Our coater's vacuum chamber has two KF40 ports, one for the roughing line and one for a relief valve. This part forms the port, from the chamber wall to the sealing face. With two on each machine, we need 24 a year.

The wall is 304L plate, 20 mm thick, with a round hole of 44.7 mm. Measured from the wall's outer face, the port's sealing face stands 66 mm out, square to the hole. It takes a standard KF40 centring ring, whose 41 mm lip reaches 2 mm into the port, and a clamp that pulls on 15° slopes. Keep the full 40 mm passage.

Inside, the pressure goes below 1e-5 mbar, so no narrow gap may open into the chamber. Outside is room air. Pipework of about 30 N hangs on the port, 300 mm from the wall.

Tightness matters more than strength here. Flange and tube are therefore turned from one 304L bar, which leaves no weld between them that could leak. The low-carbon grade suits the one weld that remains, to the chamber wall.

The stub is 66 + 20 = 86 mm long, so its end lies flush with the wall's inner face. It can be welded from the vacuum side, and the 0.2 mm of play in the hole is left on the air side.

A 44.5 mm tube with a 40 mm bore has a 2.25 mm wall. The pipework bends it with 30 x 300 = 9,000 N·mm, and 9,000/3,000 = 3 MPa.

The flange follows KF40: 55 mm across, with a 3 mm rim and a 15° back for the clamp. Its recess, 41.2 mm wide and 2.5 mm deep, centres the ring's lip without letting it touch bottom. Recess and sealing face are cut in one hold, so they run true.

CAD program (build123d, mm):

```python
"""Large stub."""

from math import radians, tan
from build123d import *

ADD = Mode.ADD
KF = {25: (40, 26.2, 28, 24), 40: (55, 41.2, 44.5, 40), 50: (75, 52.2, 57, 50)}  # ISO 2861: outside, recess, tube, bore
KF_RIM, KF_RECESS, KF_SLOPE = 3, 2.5, tan(radians(15))
CX = 572
INSIDE_W = 812
WALL = 20
WALL_X = (CX - INSIDE_W / 2 - WALL, CX + INSIDE_W / 2 + WALL)
ROUGH_PORT_X = 80
STUB_40 = WALL_X[0] + WALL - ROUGH_PORT_X


def turned(*profile, mode=ADD, place=Pos()):
    """Revolves a profile of (diameter, z) about z."""
    with BuildSketch(Plane(place * Plane.XZ.location)) as outline:
        Polygon(*[(d / 2, z) for d, z in profile], align=None)
    revolve(outline.sketch, Axis(place), mode=mode)


def kf_flange(dn, length, place=Pos(), blank=False):
    """A KF flange with its face on z = 0 and its tube along +z."""
    outside, recess, tube, inside = KF[dn]
    inside = 0 if blank else inside
    turned((inside, KF_RECESS), (recess, KF_RECESS), (recess, 0), (outside, 0), (outside, KF_RIM), (tube, KF_RIM + KF_SLOPE * (outside - tube) / 2),
           (tube, length), (inside, length), place=place)


dn = 40
length = STUB_40

with BuildPart() as stub:
    kf_flange(dn, length)

result = stub.part
```
